Inside a robot's screen head, this part ties the face to the axle on which the head nods. Origin in the middle of the face, y up, depth inward.

The face offers four M4 standoffs, their ends at depth 36, at (±20, -10) and (±20, 70). The axle runs across at y -42, depth 74, in two flanged bearings, 16 mm outside and 5 wide. The neck's fork stands between them to x ±30, with a gear on it out to x 38.

A servo drives round that gear. Its shaft is at y 3, depth 74, its mounting face at x 45, with a 25 mm pilot and M3 threads 12 below and 35 above the shaft, ±12.5 in depth. Its screws and its pinion's, four on a 16 mm circle at 45° to the y axis, go in from the gear side. A 10 mm stop pin with an M5 thread sits 32 above the axle on the other side. Cables pass through the middle. The head weighs 1.4 kg and may be pushed sideways with 40 N. 1,500 a year.

Bearings, servo and stop all sit on two planes across the axle, so the natural shape is a U: a base on the standoffs and two cheeks. It is laser cut from 3 mm aluminium with two bends. The cheeks' inner faces are 84 mm apart, 4 mm clear of the gear.

Bending shifts holes, so the two bearing seats are reamed in line afterwards, to 16.02 mm. A 3 mm cheek is too thin to hold a bearing by a press fit. The extra hundredths leave room for retaining compound: π × 16 × 3 = 150 mm² at 2 MPa holds 300 N, against the 40 N push.

The axle lies below the base, so the cheeks hook down to it. The servo's pilot hole is 45 mm from the axle in the same cheek, which sets the gear mesh. Its screws face inward, so the far cheek has eight 6.5 mm holes for the screwdriver. A 56 × 52 mm window in the base lets cables and tools through.

The part in FreeCAD (millimetres):

```python
"""Head bracket."""

import math
import FreeCAD as App
import Part
from FreeCAD import Vector

NOD_Y, NOD_DEPTH = -42, 74  # the nod axis from the middle of the face
CLEAR = {3: 3.4, 4: 4.5, 5: 5.5, 6: 6.6}
PLATE_T = 3
MODULE = 1.25
PINION_TEETH = 24
WHEEL_TEETH = 48
CENTRES = MODULE * (PINION_TEETH + WHEEL_TEETH) / 2
HORN_PCD = 16
SERVO_PILOT = 25
SERVO_HOLES = [(x, y) for x in (12, -35) for y in (-12.5, 12.5)]
PILOT_PLAY = 0.15
NOD_CHEEK_X = 42
NOD_BEARING_D = 16
NOD_SEAT_D = NOD_BEARING_D + 0.02  # the outer rings are bonded in with anaerobic retaining compound and activator, and cured before the shells go on
DRIVER_HOLE = 6.5  # lets a screwdriver through
NOD_STOP_R = 32
BRACKET_DEPTH = 36
BRACKET_POSTS = [(x, y) for x in (-20, 20) for y in (-10, 70)]
BRACKET_ROOT, BRACKET_WINDOW = (-18, 56), (56, 52, 24)  # where the cheeks stand; the way for cables and screwdriver: width, height, y


def polar(radius, angles=(45, 135, 225, 315)):
    return [(radius * math.cos(math.radians(a)), radius * math.sin(math.radians(a))) for a in angles]


def rounded(points, radii):
    """A polygon face with a radius for each corner; 0 leaves it sharp."""
    corners = []
    for i, (p, r) in enumerate(zip(points, radii)):
        if not r:
            corners.append((p,))
            continue
        a = (points[i - 1] - p).normalize()
        b = (points[(i + 1) % len(points)] - p).normalize()
        half = a.getAngle(b) / 2
        reach = r / math.tan(half)
        middle = p + (a + b).normalize() * (r / math.sin(half) - r)
        corners.append((p + a * reach, middle, p + b * reach))
    edges = []
    for corner, following in zip(corners, corners[1:] + corners[:1]):
        if len(corner) == 3:
            edges.append(Part.Arc(*corner).toShape())
        edges.append(Part.LineSegment(corner[-1], following[0]).toShape())
    return Part.Face(Part.Wire(edges))


def rounded_rectangle(x, y, z, width, height, radius):
    """A rounded rectangle about its middle, level at z."""
    w, h = width / 2, height / 2
    return rounded([Vector(x + i * w, y + j * h, z) for i, j in ((-1, -1), (1, -1), (1, 1), (-1, 1))], [radius] * 4)


def folded(points, t):
    """The section of a sheet whose middle runs through the points; square bends, inner radius t."""
    points = [Vector(x, 0, z) for x, z in points]
    lefts = [Vector(-w.z, 0, w.x) * (t / 2) for w in ((b - a).normalize() for a, b in zip(points, points[1:]))]
    steps = [lefts[0], *(a + b for a, b in zip(lefts, lefts[1:])), lefts[-1]]
    bends = [t if a.cross(b).y < 0 else 2 * t for a, b in zip(lefts, lefts[1:])]
    left = [p + s for p, s in zip(points, steps)]
    right = [p - s for p, s in zip(points, steps)]
    return rounded(left + right[::-1], [0, *bends, 0, 0, *(3 * t - r for r in bends[::-1]), 0])


def cut_holes(place, depth, *sets):
    """Round holes through a sheet: sets of (points, diameter) on a plane."""
    way = place.Rotation.multVec(Vector(0, 0, 1))
    return [Part.makeCylinder(d / 2, depth, place.multVec(Vector(x, y, 0)), way) for points, d in sets for x, y in points]


NOD_SERVO = App.Placement(
    Vector(NOD_CHEEK_X + PLATE_T, NOD_Y + CENTRES, NOD_DEPTH),
    App.Rotation(Vector(0, -1, 0), Vector(0, 0, 1), Vector(-1, 0, 0), "ZXY"),
)


def servo_holes(place):
    return cut_holes(place, PLATE_T, (SERVO_HOLES, CLEAR[3]), ([(0, 0)], SERVO_PILOT + PILOT_PLAY))


NOD_STOP = Vector(-NOD_CHEEK_X, NOD_Y + NOD_STOP_R, NOD_DEPTH)

t, cheek, (low, top), deep = PLATE_T, NOD_CHEEK_X + PLATE_T / 2, BRACKET_ROOT, NOD_DEPTH + 20
post_x, post_y = BRACKET_POSTS[-1]
far_cheek = NOD_SERVO * App.Placement(Vector(0, 0, 2 * NOD_CHEEK_X + t), App.Rotation())
base = App.Placement(Vector(0, 0, BRACKET_DEPTH), App.Rotation())

section = folded([(-cheek, 110), (-cheek, BRACKET_DEPTH + t / 2), (cheek, BRACKET_DEPTH + t / 2), (cheek, 110)], t)
sheet = section.translated(Vector(0, -70, 0)).extrude(Vector(0, 140, 0))

outline = [(low, 0), (top, 0), (top, BRACKET_DEPTH + 16), (top - 10, deep), (NOD_Y - 16, deep), (NOD_Y - 16, NOD_DEPTH - 16), (low, BRACKET_DEPTH + 10)]
side = rounded([Vector(-60, y, z) for y, z in outline], [0, 0, 0, 5, 15, 15, 0])
part = sheet.common(side.extrude(Vector(120, 0, 0)))

plate = rounded_rectangle(0, top, BRACKET_DEPTH, 2 * (post_x + 8), 2 * (post_y + 8 - top), 6)
part = part.fuse(plate.extrude(Vector(0, 0, t))).removeSplitter()

window = rounded_rectangle(0, BRACKET_WINDOW[2], BRACKET_DEPTH, *BRACKET_WINDOW[:2], 8)
holes = [window.extrude(Vector(0, 0, t))]
holes += cut_holes(base, t, (BRACKET_POSTS, CLEAR[4]))
holes.append(Part.makeCylinder(NOD_SEAT_D / 2, 120, Vector(-60, NOD_Y, NOD_DEPTH), Vector(1, 0, 0)))
holes += servo_holes(NOD_SERVO)
holes.append(Part.makeCylinder(CLEAR[5] / 2, t, NOD_STOP, Vector(-1, 0, 0)))
holes += cut_holes(far_cheek, t, (SERVO_HOLES + polar(HORN_PCD / 2), DRIVER_HOLE))

result = part.cut(holes).removeSplitter()
Part.show(result)
```
